- Holds one end of an electromagnet rod that turns a satellite against the Earth's field; two per rod, eight a year.
- The rod is a steel core, Ø6 × 60, with a winding Ø12 × 46 at its middle. Its axis lies 9 above a flat aluminium carrier.
- The core sticks out 7 beyond the winding at each end, and this part must sit there.
- The carrier has two screw holes under each core end, 26.5 from the rod's middle and 4.7 to each side of its axis. The screws, 2.2 tapping screws, come from below and stand 4.9 proud of the carrier.
- Rod and winding weigh 33 g together; at 15 g each end carries 2.4 N in any direction.
- The winding's current is switched, so the field in the core changes.
- Vacuum.

A metal ring round the core would be a shorted turn, with eddy currents each time the field changes. With only 2.4 N to carry, PA12 is strong enough, and printing it from powder needs neither tooling nor supports.

The saddle is 6 thick, so it fits on the 7 of bare core with 0.5 to the winding and 0.5 to the core's end. The bore is 6.2, which leaves 0.1 all round for adhesive, and both mouths are chamfered 0.5 to lead the core in.

The body is 14 wide with a round top about the core's axis. That width leaves about 1.4 of nylon outside each screw's pilot hole. The screws cut their own threads in 1.7 pilot holes, 6 deep for 4.9 of screw, and the holes stay 1.8 clear of the bore.

CAD program (CadQuery, mm):

```python
"""Rod saddle."""

import cadquery as cq

CORE_UP = 9
SADDLE = (6, 14)
SADDLE_SCREW = 4.7
SADDLE_BORE = 6.2
TAPPING_PILOT = 1.7
TAPPING_DEPTH = 6

thick, wide = SADDLE
saddle = (
    cq.Workplane("YZ")
    .moveTo(-wide / 2, 0)
    .lineTo(wide / 2, 0)
    .lineTo(wide / 2, CORE_UP)
    .threePointArc((0, CORE_UP + wide / 2), (-wide / 2, CORE_UP))
    .close()
    .extrude(thick / 2, both=True)
    .faces(">X")
    .workplane(origin=(0, 0, CORE_UP))
    .hole(SADDLE_BORE)
    .edges(cq.selectors.RadiusNthSelector(0))
    .chamfer(0.5)
    .faces("<Z")
    .workplane(origin=(0, 0, 0))
    .pushPoints([(0, k * SADDLE_SCREW) for k in (-1, 1)])
    .hole(TAPPING_PILOT, TAPPING_DEPTH)
)

result = saddle
```
